We need 800 axles a year for the load rollers of a pallet truck. Each carries one roller on two 6204 bearings (20 bore, 14 wide) whose outer faces are 70 apart, and is itself held still in two plates, 10 thick and 78 apart inside, with 20.03 holes and an M5 set screw in each plate's edge. A roller normally bears 4.4 kN, but at a floor joint, with the load off centre, it can take its neighbour's share as well, 10.6 kN in all, and fixed walls 100 apart stand just outside the plates.

With only 1 mm between each plate and the wall beside it, nothing may stand out past the plates. That rules out heads and circlips. The axle is a plain pin 98 long, flush with both plates, and the set screws hold it.

Its diameter of 20 comes from the bearings. The plates' middles are 88 apart and the bearings' 56, so the lever is 16. At 10.6 kN the bending stress is 5,300 x 16 / 785 = 108 MPa, which is low for shaft steel.

I cut it from bar that is bought hardened and ground. The bearing seats then need no work, and only the ends are turned, with 1 mm chamfers that lead it through bearings and plates.

CAD program (CadQuery, mm):

```python
"""Roller axle."""

import cadquery as cq

ROCKER_HALF = 49
AXLE_D = 20

# A pin from z = 0 with chamfered ends
axle = (
    cq.Workplane("XY")
    .circle(AXLE_D / 2)
    .extrude(2 * ROCKER_HALF)
    .faces("<Z or >Z")
    .edges()
    .chamfer(1)
)

result = axle
```
